Two 27 mm wide poles of a circuit breaker stand side by side, and one cover has to give the upper front of their nose a single face. Sizes run from the nose's top rear edge: x forward, y down, z from the middle.

- It sits on the case's top at y 1.2, on a front face running from x 11.9 at y 1.2 to x 12.9 at y 13.8, and between side faces at z ±25.7 that begin at x 3.3.
- It ends flush with the case around it: top at y 0, sides at z ±27, front at x 14.3 where y is 13.8.
- It goes on from above, without tools, and holds on one barb per side at x 8, y 3.4. The barbs are 2.9 mm across and 0.5 high, ramped above and square below.
- It sees only handling loads, indoors, but must not feed a flame.
- We need 200,000 a year.

The cover must drop over the case and lock on two barbs. I mould it in PA6 V0, which is flexible enough for a snap and puts itself out.

It is a thin hood: front, top and two sides, with walls of 1.1 to 1.3 mm. It is open behind and below, so it can come down over the nose, and it clears the case's front by about 0.1 mm.

Each side has a window of 3.2 × 3.6 mm for its barb. On the way down the side wall must spring out by about 0.44 mm, since the barb's top lies at z 26.2 and the wall's inner face at 25.76. The wall is free along its rear and lower edges, so it can bend that far. The window's lower edge then hooks under the barb's square side.

The side walls lean about 0.6 degrees, because the piece leaves its mould forward. The windows lie across that pull, and each needs a slide.

The model, in FreeCAD:

```python
"""Front cover.

Here x runs forward and y up, and the nose's top rear edge lies at x 45, y 69; z = 0 is the middle.
"""

import FreeCAD as App
import Part
from FreeCAD import Vector
from math import sin, tan

PITCH = 27
MID = 46.5  # middle of rail and nose
NOSE_TOP = MID + 22.5
STEP = 0.2
COVER_BACK, COVER_U, COVER_V, COVER_T = 45.1, 48.4, 55.3, 1.1
COVER_SNAP = (53, 65.6)


def outline(*corners):
    """A face through corners (x, y) or (x, y, radius)."""
    points = [Vector(c[0], c[1], 0) for c in corners]
    marks = []
    for i, b in enumerate(points):
        r = corners[i][2] if len(corners[i]) > 2 else 0
        to_a = (points[i - 1] - b).normalize()
        to_c = (points[(i + 1) % len(points)] - b).normalize()
        half = to_a.getAngle(to_c) / 2
        back, inward = r / tan(half), (to_a + to_c).normalize()
        marks.append((b + to_a * back, b + inward * (r / sin(half) - r), b + to_c * back))
    edges = []
    for m, n in zip(marks, marks[1:] + marks[:1]):
        if m[0].distanceToPoint(m[2]) > 1e-6:
            edges.append(Part.Arc(*m).toShape())
        edges.append(Part.LineSegment(m[2], n[0]).toShape())
    return Part.Face(Part.Wire(edges))


def slab(face, z0, z1):
    return face.translated(Vector(0, 0, z0)).extrude(Vector(0, 0, z1 - z0))


def along_v(solid):
    """The solid turned so that its z runs along y."""
    return solid.rotated(Vector(0, 0, 0), Vector(1, 0, 0), -90)


def cover_body():
    """The outside of the front cover, which leaves its mould forward."""
    side = outline((COVER_BACK, COVER_V), (59.3, COVER_V), (58.1, NOSE_TOP - 0.13, 1.5), (COVER_BACK, NOSE_TOP))
    plan = outline((COVER_BACK, -PITCH), (60, 0.16 - PITCH), (60, PITCH - 0.16), (COVER_BACK, PITCH))
    return slab(side, -PITCH, PITCH).common(along_v(slab(plan, 50, 70)))


def cover_windows():
    window = outline((-1.6, -1.6, 1.55), (1.6, -1.6, 1.55), (1.6, 2), (-1.6, 2))
    window.translate(Vector(COVER_SNAP[0], COVER_SNAP[1], 0))
    z0, z1 = PITCH - COVER_T - STEP - 0.1, PITCH + 1
    return [slab(window, z0, z1), slab(window, -z1, -z0)]


inside = PITCH - COVER_T - 0.05
cover = cover_body()
room = slab(outline((44, 54), (58.1, 54), (57, NOSE_TOP - COVER_T - 0.13, 0.4), (44, NOSE_TOP - COVER_T + 0.02)), -PITCH, PITCH)
plan = outline((44, -inside), (59, 0.15 - inside), (59, inside - 0.15), (44, inside))
cover = cover.cut(room.common(along_v(slab(plan, 50, 70))))
back = outline((44, 54), (COVER_U, 54), (COVER_U, NOSE_TOP - COVER_T - 0.03), (44, NOSE_TOP - COVER_T + 0.02))
cover = cover.cut(slab(back, -PITCH - 1, PITCH + 1))
for window in cover_windows():
    cover = cover.cut(window)

result = cover
Part.show(result)
```
